Design the tray in which the moving cables of a take-out robot lie down and roll up again as the carriage travels. Three cables of 6 to 7 mm and an 8 mm air hose run side by side in a band 45 mm wide, and are clamped at one end. Along the tray's length, from its middle, two brackets support it at -277 and +215 mm; each has M5 threads 32 mm to either side of the centre line, and the cable clamp shares the screws at -277 mm. As the carriage travels, the point where the cables rise from the tray rolls between -252 and +419 mm. The band must be able to shift a few millimetres sideways to line up with the carriage. A cable chain may be added later; its end link takes two M5 screws, 32 mm apart, at -310 mm. The air is oily, a fitter may lean a hand on the tray, and 300 are made a year.

The cables weigh little, so stiffness and smooth handling matter more than strength. I fold a shallow channel from 1.5 mm steel sheet: 780 mm long, 100 mm wide, with 20 mm sides. Counted from the brief's middle, it runs from -350 to +430 mm. If it ended at +350 mm too, the last 69 mm of cable would lie past its end at the far end of the travel. The sides stop a cable from wandering off, and they stiffen the 492 mm between the brackets, which a flat sheet of this thickness wouldn't span without sagging under a hand. Past the second bracket the tray stands out 215 mm. A hand that presses on that end with 100 N bends the tray about 1 mm and stresses it at the bracket to about 80 MPa; soft sheet steel bears at least 140.

At each bracket there is one cross slot, 82 x 5.5 mm, instead of two holes. Both screws sit in it, and the tray can move 6 mm either way before they are tightened. The band has to move with it. The brief puts its clamp on the screws at -277 mm, but they stand still in the bracket's threads, and the band would stand still with them. So I depart from the brief here: the clamp has two 5.5 mm holes of its own at -300 mm, 32 mm to either side of the centre line. With M5 x 10 screws and nuts it sits on the tray alone, and shifts with it. I ask the designer who places the clamp to move it there, 23 mm from the bracket's screws. Two plain 5.5 mm holes near the clamped end wait for the chain, whose end link then takes the clamp's place.

Everything is cut flat by laser, then two bends finish it. The cut edges are brushed, since cables rub here, and powder coating keeps rust off the plain steel.

The model, in build123d:

```python
"""Traverse tray."""

from build123d import *

PX = (1, 0, 0)
PY = (0, 1, 0)
UP = (0, 0, 1)
SIDES = (-1, 1)
CLEAR = {3: 3.4, 4: 4.5, 5: 5.5, 6: 6.6, 8: 9, 10: 11, 12: 13.5}
SHEET = 1.5
TRAY_Y = 1365
TRAY_W = 100
TRAY_Y0, TRAY_Y1 = -350, 430  # its ends, from TRAY_Y; the cables lie down as far as 419
TRAY_HIGH = 20
TRAY_BRACKET_YS = (1088, 1580)
TRAY_SLOT = 82
CLAMP_HOLE_X, CLAMP_HOLE_Y = 32, -300  # the cable clamp's own screws, so that it shifts with the tray
CHAIN_HOLE_X = 16  # two M5 for the end link of a cable chain


def at(point, way=UP, x=None):
    return Location(Plane(point, x_dir=x or (PY if way[0] else PX), z_dir=way))


def across_y(y):
    """Sketched in x and z; it extrudes toward -y."""
    return Plane.XZ.offset(-y)


def outline(corners, plane=Plane.XY):
    """A sketch through corners (a, b) or (a, b, radius)."""
    turning = sum(p[0] * q[1] - q[0] * p[1] for p, q in zip(corners, corners[1:] + corners[:1]))
    corners = corners if turning > 0 else corners[::-1]
    with BuildSketch() as sketch:
        Polygon(*[c[:2] for c in corners], align=None)
        for a, b, radius in (c for c in corners if len(c) > 2):
            fillet(sketch.vertices().sort_by_distance((a, b, 0))[0], radius)
    return plane * sketch.sketch


def folded(outside, t, plane):
    """The section of bent sheet whose outer face runs anticlockwise through these corners; a corner may name its inside radius."""
    points = [Vector(*c[:2]) for c in outside]
    normals = [Vector(UP).cross((b - a).normalized()) for a, b in zip(points, points[1:])]
    outer, inner = [], []
    for k, (corner, point) in enumerate(zip(outside, points)):
        before, after = normals[max(k - 1, 0)], normals[min(k, len(normals) - 1)]
        inside = point + (before + after) * (t / (1 + before.dot(after)))
        radii = [corner[2] if len(corner) > 2 else t] if 0 < k < len(normals) else []
        outer.append((point.X, point.Y, *[r + t for r in radii]))
        inner.append((inside.X, inside.Y, *radii))
    return outline(outer + inner[::-1], plane)


def hole(points, way, d, depth):
    """Holes into a face that looks toward way."""
    with Locations(*[at(p, way) for p in points]):
        Cylinder(d / 2, depth, align=(Align.CENTER, Align.CENTER, Align.MAX), mode=Mode.SUBTRACT)


with BuildPart() as part:
    extrude(folded([(-TRAY_W / 2, TRAY_HIGH), (-TRAY_W / 2, 0), (TRAY_W / 2, 0), (TRAY_W / 2, TRAY_HIGH)], SHEET, across_y(TRAY_Y1)), TRAY_Y1 - TRAY_Y0)
    with BuildSketch(), Locations(*[(0, y - TRAY_Y) for y in TRAY_BRACKET_YS]):
        SlotOverall(TRAY_SLOT, CLEAR[5])
    extrude(amount=SHEET, mode=Mode.SUBTRACT)
    hole([(CLAMP_HOLE_X * s, CLAMP_HOLE_Y, SHEET) for s in SIDES], UP, CLEAR[5], SHEET)
    hole([(CHAIN_HOLE_X * s, TRAY_Y0 + 40, SHEET) for s in SIDES], UP, CLEAR[5], SHEET)

result = part.part
```
